- Seals the lid of a steam steriliser against its vessel: 2.2 bar at 134 °C, and 2.86 bar in a cold water test.
- Heights are from the underside of the lid's ring, radii from its axis.
- Groove in the ring: 8 mm deep, from 208 to 218 mm radius at the mouth, widening to 207.3 and 218.7 mm at the bottom.
- Vessel's land: flat from 200.5 to 218 mm radius, and 3 mm below the ring when the lid is shut.
- Eight bolts, tightened by hand, can spare an estimated 0.8 kN each for squeezing the seal.
- It must stay in the lid when that swings open, and come out for renewal without tools.
- It meets steam, descaler and disinfectant.
- 1,500 a year.

Hand-tightened nuts give little force, so only a narrow part of the seal is pressed hard. Eight times 0.8 kN over a 1,338 mm circle is 4.8 N per millimetre.

- A tapered bead, 2 mm wide at its tip and on 213 mm radius, reaches 4.5 mm below the ring. The land presses it up 1.5 mm.
- A thin lip runs inward to 203 mm radius, still on the land. Steam gets above it and presses it down, so it seals harder as pressure rises.
- The root is 10.8 mm wide, 0.8 more than the groove's mouth, and holds without glue. A slot 4.5 mm deep forks it, so it can be squeezed in by hand. It fills 79% of the groove, which leaves the rubber room to spread.

Silicone stays elastic at 134 °C. The ring is compression moulded in one piece, without a joint. The mould parts 2.5 mm below the lid ring, so flash stays off the bead and the lip's sealing edge.

The part in FreeCAD (millimetres):

```python
"""Lid gasket."""

import FreeCAD as App
import Part
from FreeCAD import Vector

BORE_R = 200
LID_GAP = 3
GROOVE_IN = 208
GROOVE_OUT = 218
GROOVE_H = 8
SQUEEZE = 1.5
GASKET_R, GASKET_W, GASKET_FOOT, LIP_R = (GROOVE_IN + GROOVE_OUT) / 2, GROOVE_OUT - GROOVE_IN + 0.8, -LID_GAP - SQUEEZE, BORE_R + 3
GASKET = [*[(GASKET_R + r, z) for r, z in ((GASKET_W / 2, GROOVE_H), (2.5, GROOVE_H), (1.7, 3.5), (-1.7, 3.5), (-2.5, GROOVE_H), (-GASKET_W / 2, GROOVE_H), (-GASKET_W / 2, -0.5))],
          (LIP_R, 0.5 - LID_GAP), (LIP_R, -LID_GAP - 1),
          *[(GASKET_R + r, z) for r, z in ((-5, 0.3 - LID_GAP), (-3, 0.3 - LID_GAP), (-1, GASKET_FOOT), (1, GASKET_FOOT), (3, 0.3 - LID_GAP), (GASKET_W / 2, 0.5 - LID_GAP))]]

points = [Vector(r, 0, z) for r, z in GASKET]
profile = Part.Face(Part.makePolygon(points + points[:1]))
body = profile.revolve(Vector(0, 0, 0), Vector(0, 0, 1), 360)

result = body
Part.show(result)
```
